An open toothed belt pulls each end of a machine's gantry. This part fixes one end of the belt to the gantry's end block.

Datum: the belt's pitch line, and the block's flat outer face, which reaches 11.6 mm below that line.
- Belt: HTD 3M, 10 mm wide, lying 2 to 12 mm off the face, with its teeth down.
- Two M3 threads in the face, 10 mm apart, lie 24.4 mm above the pitch line.
- The belt's other end sits in a separate tensioner, in line with this part. Two M3 screws draw it up, 5 mm above and below the pitch line and 7 mm off the face; they need threads here.
- The returning strand's teeth come up to 13.7 mm below the pitch line.
- At the gantry's right end a motor is fitted after this part and stands in front of it. Its flat side is 15.3 mm off the face, and 14.8 mm at the end of its travel.
- The belt drives with up to 100 N, in both directions and without play.
- Fitted and released with hand tools.
- 800 a year.

The belt has to be held by its teeth, since a smooth clamp would let it creep under a reversing load. I mill the clamp from 6061 bar and cut a slot 1.2 mm wide and 12.6 mm deep from the seating side. Six drilled half-rounds of 2.1 mm along it take the teeth. The belt has to be drawn up to about 100 N, so that neither strand goes slack and lets in play. With the drive on top, a strand pulls with up to 200 N, or 33 N on each tooth. The belt slides in sideways, and the gantry block's face then closes the slot, so no cover is needed.

Six teeth at 3 mm make the clamp 19 mm long. It is 14 mm thick, which leaves 1.4 mm behind the slot. The screw heads are sunk flush, so the motor at the right end clears it by at least 0.8 mm; there the motor has to come off before the clamp's screws can be reached. Its lower edge is 9 mm below the belt line, clear of the returning strand.

The tensioner pulls back on this clamp with the belt's pretension, so the screws into the block hold only the drive's 100 N. The screws sit 24.4 mm from the pull. That turns the clamp with 2,440 N mm, or 244 N on each of two screws 10 mm apart. With its 50 N share of the pull, at right angles to that, each carries 249 N. An M3 screw tightened to about 1.6 kN holds some 320 N by friction. Two M3 threads run through the length for the tensioner's screws, evenly about the belt, so that it is drawn straight.

The model, in build123d:

```python
"""Y belt clamp."""

import math
from build123d import *

UP = (0, 0, 1)
DOWN = (0, 0, -1)
RIGHT = (1, 0, 0)
SIDES = (-1, 1)
CLEAR = {2: 2.4, 2.5: 2.9, 3: 3.4, 4: 4.5, 5: 5.5}  # ISO 273 medium
SINK = {2: 4.2, 3: 6.2, 4: 8, 5: 9.5}  # counterbores for ISO 4762


def spot(point, way=UP, x=None):
    """A place whose z points along way."""
    return Plane(origin=point, z_dir=way, x_dir=x).location


Y_PULLEY_Z = 226
BELT_PITCH, PULLEY_TEETH = 3, 16  # HTD 3M: 48 mm a turn, 0.0075 mm a microstep
PITCH_R = PULLEY_TEETH * BELT_PITCH / (2 * math.pi)
BELT_BACK = 0.85
BELT_LAND = 0.38
X_SHAFT_Z = 263
GRIP_TEETH, CLAMP_SLOT, CLAMP_SCREWS, CLAMP_NECK = 6, 12.6, 10, 11
GRIP_L = GRIP_TEETH * BELT_PITCH + 1
Y_CLAMP_T = 14
GRIP_H = 18
JACKS = [(s * 5, Y_CLAMP_T / 2) for s in SIDES]
Y_CLAMP_Z = -5  # its screws
Y_CLAMP_REACH = X_SHAFT_Z + Y_CLAMP_Z - Y_PULLEY_Z - PITCH_R


def block(x, y, z, mode=Mode.ADD):
    """A box between the limits given on each axis; one number stands for that size about the origin."""
    limits = [sorted(v) if isinstance(v, tuple) else (-v / 2, v / 2) for v in (x, y, z)]
    with Locations(tuple((a + b) / 2 for a, b in limits)):
        Box(*(b - a for a, b in limits), mode=mode)


def drill(points, way, d, depth, lead=0):
    """Holes from a face that looks along way, with a chamfer of lead at the mouth."""
    with Locations(*[spot(p, way) for p in points]):
        Cylinder(d / 2, depth, align=(Align.CENTER, Align.CENTER, Align.MAX), mode=Mode.SUBTRACT)
        if lead:
            Cone(d / 2, d / 2 + lead, lead, align=(Align.CENTER, Align.CENTER, Align.MAX), mode=Mode.SUBTRACT)


def counterbore(points, way, m, depth, sink):
    drill(points, way, CLEAR[m], depth)
    drill(points, way, SINK[m], sink)


def at_x(points, x):
    return [(x, y, z) for y, z in points]


def belt_grip(teeth, across, thick):
    """Seats on z = 0, which shuts the slot; the belt's pitch line lies on x, and its back toward +y."""
    length = teeth * BELT_PITCH + 1
    block(length, across, (0, thick))
    block(length, (-BELT_LAND, BELT_BACK), (0, CLAMP_SLOT), Mode.SUBTRACT)
    drill([(BELT_PITCH * (k + 0.5 - teeth / 2), -BELT_LAND - 0.2, 0) for k in range(teeth)], DOWN, 2.1, CLAMP_SLOT)


def clamp_screws(reach, thick):
    counterbore([(s * CLAMP_SCREWS / 2, reach, thick) for s in SIDES], UP, 3, thick, thick - CLAMP_NECK)


with BuildPart() as clamp:
    belt_grip(GRIP_TEETH, (-GRIP_H / 2, Y_CLAMP_REACH + 4.5), Y_CLAMP_T)
    clamp_screws(Y_CLAMP_REACH, Y_CLAMP_T)
    drill(at_x(JACKS, GRIP_L / 2), RIGHT, 3, GRIP_L)

result = clamp.part
```
